If the crawler dies in a pipe, a winch drags it out by a 3 mm rope, and this is the piece the rope is spliced round. It spans the chassis between two side rails whose inner faces are 86 mm apart. Each rail is 10 mm thick and has a 5.5 mm hole on one common cross line; M5 × 20 screws enter from outside. Take the middle of that line as datum.

The rope pulls aft at the middle. The winch gives 110 N, and the customer wants 330 N held. The eye must not wander sideways. Two legs of a sheet hoop, 2 mm thick, come down just inside the rails and rest on the piece 6 mm above the line. A sheet lip stands 16.5 mm ahead of the line. Dry pipe, 20 a year.

A plain round bar is the cheapest thing that spans 86 mm, takes a screw in each end and has no edge to cut a rope. The hoop's legs need a surface 6 mm above the line, so the bar is 12 mm in diameter. That leaves 3.5 mm of steel round each M5 thread.

A waist turned to 8 mm, with a 3 mm cove radius, keeps the eye in the middle. It is also the weakest section: taken as simply supported, 330 × 86 / 4 = 7,095 N mm over 50.3 mm³ gives 141 MPa. C45 yields above 300, so I need no heat treatment.

Left sharp, the cove would bring back an edge: it would meet the bar's surface in two rims of about 110°, only 1.3 mm from the rope on each side, and a slanting pull could drag the rope across one. So both rims are rounded to 1 mm. That widens the groove's mouth from 5.7 to 6.9 mm; the waist stays at 8 mm.

The threads are 12 mm deep and the screws use 10. The drillings end 15 mm in, which leaves 56 mm solid round the waist. The bar is faced, chamfered, tapped and blackened.

CAD program (FreeCAD, mm):

```python
"""Recovery bar, drawn on end: z runs along it, from rail to rail, and the origin is the brief's datum."""

import FreeCAD as App
import Part
from FreeCAD import Vector

LEAD_IN = 0.5
RAIL_T = 10
RAIL_X = 48
BAR_D = 12
BAR_L = 2 * RAIL_X - RAIL_T
BAR_WAIST, BAR_COVE = 8, 3  # keeps the rope's eye in the middle
BAR_RIM = 1  # rounds the cove's rims, which would cut the rope
BAR_TAP, BAR_DRILL = 12, 15
PITCH = {2.5: 0.45, 3: 0.5, 4: 0.7, 5: 0.8}


def bore(d, depth, place, direction):
    """A hole's cutter, from its place into the part."""
    return Part.makeCylinder(d / 2, depth, place, direction)


def tapped(d, depth, drilled, place, direction):
    """A blind thread's cutter, with the tap drill's room under it."""
    thread = bore(d, depth, place, direction)
    return thread.fuse(bore(d - PITCH[d], drilled, place, direction))


bar = Part.makeCylinder(BAR_D / 2, BAR_L, Vector(0, 0, -BAR_L / 2))
bar = bar.makeChamfer(LEAD_IN, [e for e in bar.Edges if isinstance(e.Curve, Part.Circle)])
bar = bar.cut(Part.makeTorus(BAR_WAIST / 2 + BAR_COVE, BAR_COVE)).removeSplitter()
rims = [e for e in bar.Edges if BAR_COVE / 2 < abs(e.CenterOfMass.z) < BAR_COVE]
bar = bar.makeFillet(BAR_RIM, rims)
for side in (1, -1):
    end = Vector(0, 0, side * BAR_L / 2)
    bar = bar.cut(tapped(5, BAR_TAP, BAR_DRILL, end, Vector(0, 0, -side)))

result = bar
Part.show(result)
```
